On the left side of a robot's elbow, a thin bearing supports the joint and the cable harness passes through its middle. This part connects elbow and bearing. Datum: the elbow's side face on the joint's axis, outward positive.

- Elbow: a 34 H7 port and six M3 threads, 9 mm deep, on a 41 mm circle.
- Bearing: 50 x 65 x 7, from 3.5 to 10.5 mm. Its outer ring is fixed in the upper arm. Its inner ring is 54.8 mm across at the rim.
- The reducer on the other side already holds the joint endwise, so this side must be free to slide.
- Harness: a 12.5 mm greased bundle that bends and twists at the outer end as the joint swings 276°.
- Radial load: about 660 N at full reach, from a side force of 147 N at the tool, 316 mm ahead, shared with the reducer's bearing 70 mm away.

800 a year.

The spigot and the journal have to be concentric, and the journal hard enough for a sliding bearing ring, so I turn it from C45 steel in two chuckings, with the spigot and the journal both in the first.

A 33.97 mm spigot, 3 mm long, centres it in the port. The bearing runs on a 49.99 mm journal, so the inner ring can slide and the joint isn't held endwise twice. A 54 mm lip stands 0.3 mm beyond the ring to limit its drift. It is smaller than the ring's 54.8 mm rim, so it can't rub on the seal or outer ring.

The bore is 31 mm, as wide as the spigot's 1.5 mm wall allows, and its outer mouth is flared where the harness bends.

Six M3 screws sit in 6 mm counterbores that leave 5.5 mm under the heads. The heads lie well below the end face, out of the harness's way, and a 10 mm screw has 4.5 mm of thread in the elbow.

The counterbores start only 0.8 mm outside the flare, where the harness can rub as it twists. Left sharp, their rims and the flare's outer edge could chafe it, so every edge of the end face is rounded to 0.3 mm. That leaves 0.4 mm of flat between flare and counterbores. The rounds and the flare are polished before the sleeve is fitted.

CAD program (OpenSCAD, mm):

```openscad
/* J3 support sleeve. */

$fn = 96;

FIT = 0.03;  // play of a pilot
SLIDE = 0.01;  // play of a floating bearing on its journal
FLOAT = 0.3;  // and along it
CLEAR = 3.4;  // M3 screws
HEAD = 6;
ELBOW_BOSS = 43.5;
SLEEVE_GRIP = 5.5;

// support bearing
bore = 50;
width = 7;
port = 34;
start = 47;

lip = start + width + FLOAT - ELBOW_BOSS;
top = lip + 1.2;
bottom = -3;
flange = bore + 4;
pcd = port + 7;
screws = 6;

c = 0.3;  // chamfer of the outside edges
round_r = 0.3;  // the harness rubs on the outer end: flare, counterbores and lip are rounded, then polished
eps = 0.01;

function arc(centre, r, angles) =
    [for (a = angles) centre + r * [cos(a), sin(a)]];

module blank() {
    pilot_r = (port - FIT) / 2;
    journal_r = (bore - SLIDE) / 2;
    flange_r = flange / 2;
    mouth_r = port / 2 - 0.3;
    t = round_r * tan(22.5);  // from a 45 degree corner to the start of its rounding

    rotate_extrude()
        polygon(concat(
            // outside
            [
                [pilot_r - c, bottom], [pilot_r, bottom + c],
                [pilot_r, 0],
                [journal_r - c, 0], [journal_r, c],
                [journal_r, lip],
                [flange_r - c, lip], [flange_r, lip + c],
                [flange_r, top - c]
            ],
            arc([flange_r - c - t, top - round_r], round_r, [45 : 7.5 : 90]),
            // inside
            arc([mouth_r + t, top - round_r], round_r, [90 : 7.5 : 135]),
            [
                [port / 2 - 1.1, lip + 0.4],
                [port / 2 - 1.5, lip - 1.5],
                [port / 2 - 1.5, bottom + 1],
                [port / 2 - 1, bottom]
            ]
        ));
}

// Clearance hole and counterbore with a rounded mouth
module screw_hole() {
    rotate_extrude()
        polygon(concat(
            [
                [0, -eps], [CLEAR / 2, -eps],
                [CLEAR / 2, SLEEVE_GRIP], [HEAD / 2, SLEEVE_GRIP]
            ],
            arc([HEAD / 2 + round_r, top - round_r], round_r, [180 : -15 : 90]),
            [[HEAD / 2 + round_r, top + eps], [0, top + eps]]
        ));
}

difference() {
    blank();
    for (k = [0 : screws - 1])
        rotate([0, 0, 360 * k / screws])
            translate([pcd / 2, 0, 0])
                screw_hole();
}
```
